Worm wheel for the root joints of a robot thumb, 240 a year.

- It meshes with a hardened steel worm: one start, right hand, module 0.7, pressure angle 25°, pitch diameter 6 mm. Reduction 20:1; centre distance 10 mm.
- It sits on a 5 mm shaft between the inner rings of two ball bearings, 16 mm apart. The worm's axis lies 2.25 mm from one ring. Each ring's land is 6.5 mm across; the outer rings must stay free.
- An end screw squeezes rings and wheel together. The shaft can be given any key or flat.
- Torque: 1.19 N m at the limit, both ways, mostly standing or creeping. Backlash should be small.
- Grease only, no oil bath. The wheel can be seen from outside and shouldn't shine.

A greased mesh that slides slowly under load wants bronze against the hard worm. Hard phosphor bronze does it without a separate rim.

Twenty teeth give a pitch diameter of 14 mm and an outside of 15.4 mm. The tooth force is 1.19 N m / 7 mm = 170 N. On a face of 4 mm that puts about 170 / (4 × 0.7 × 0.4) = 150 MPa on one root.

The hub fills the 16 mm between the rings, so no spacers are needed. At 6.4 mm it touches only the inner rings. The teeth sit near one end, in the worm's plane. A bore with a flat carries the torque.

The flanks wrap round the worm over the middle 2.6 mm. That shape needs a hob of the worm's size, sunk in radially. Such a hob wraps the flanks over the whole 4 mm and hollows the root, which ends up 0.56 mm shallower at both ends than drawn. The worm still clears, so the drawing must leave the ends of the teeth to the hob. A hob fed along the axis leaves straight flanks, which start with a small contact spot and wear to more backlash. The blank is turned first. Everything but teeth and bore is blackened.

CAD program (CadQuery, mm):

```python
"""Thumb root wheel."""

import math
import cadquery as cq

RUN = 0.02
MF105_BORE, MF105_WIDTH = 5, 4
MODULE, PRESSURE, BACKLASH, WORM_PITCH_D = 0.7, 25, 0.04, 6  # 25 degrees gives thick roots, and 20 teeth without undercut
HELIX = math.degrees(math.atan(MODULE / WORM_PITCH_D))
TEETH, FACE = 20, 4
THROAT_W = 2.6  # over this width the flanks wrap round the worm
FLAT = 0.5  # depth of the flat on every shaft
BOX_W = 24
THUMB_MOTOR_Z = 5.75


def polar(radius, angle):
    return radius * math.cos(math.radians(angle)), radius * math.sin(math.radians(angle))


def wheel_section(teeth, shift):
    """Involute teeth, the first on +X, whose flanks are those of a rack that stands further out by shift."""
    pitch = MODULE * teeth / 2
    base, root, tip = pitch * math.cos(math.radians(PRESSURE)), pitch - 1.25 * MODULE, pitch + MODULE
    middle = (root + tip) / 2

    def involute(r):
        a = math.acos(min(base / r, 1))
        return math.degrees(math.tan(a) - a)

    def half(r):
        widening = math.degrees((shift * math.tan(math.radians(PRESSURE)) - BACKLASH / 2) / pitch)
        return 90 / teeth + widening + involute(pitch) - involute(r)

    outline = cq.Workplane("XY").moveTo(*polar(root, -half(root)))
    for k in range(teeth):
        angle = k * 360 / teeth
        if k:
            outline = outline.lineTo(*polar(root, angle - half(root)))
        outline = (
            outline.threePointArc(polar(middle, angle - half(middle)), polar(tip, angle - half(tip)))
            .lineTo(*polar(tip, angle + half(tip)))
            .threePointArc(polar(middle, angle + half(middle)), polar(root, angle + half(root)))
        )
    return outline.close().val()


def throated_teeth(teeth, face):
    """A right-hand throated wheel about z = 0."""
    half, throat, worm = face / 2, THROAT_W / 2, WORM_PITCH_D / 2
    twist = math.degrees(math.tan(math.radians(HELIX)) / (MODULE * teeth / 2))

    def section(z):
        shift = worm - math.sqrt(worm**2 - min(abs(z), throat) ** 2)
        return wheel_section(teeth, shift).moved(cq.Location((0, 0, z), (0, 0, 1), twist * z))

    lower, middle, upper = (
        cq.Workplane(obj=cq.Solid.makeLoft([section(z) for z in heights]))
        for heights in ((-half, -throat), (-throat, 0, throat), (throat, half))
    )
    return lower.union(middle).union(upper)


ROOT_SPAN = BOX_W / 2 - MF105_WIDTH  # half the room between the bearings of a thumb shaft
HUB_D = 6.4

hub_plane = cq.Workplane("XY", origin=(0, 0, THUMB_MOTOR_Z - ROOT_SPAN))
hub = hub_plane.circle(HUB_D / 2).extrude(2 * ROOT_SPAN)

# The section of a shaft with its flat toward +X
radius = (MF105_BORE + RUN) / 2
flat = radius - FLAT
half_flat = math.sqrt(radius**2 - flat**2)
bore = (
    hub_plane.moveTo(flat, half_flat)
    .threePointArc((-radius, 0), (flat, -half_flat))
    .close()
    .extrude(2 * ROOT_SPAN)
)

result = throated_teeth(TEETH, FACE).union(hub).cut(bore)
```
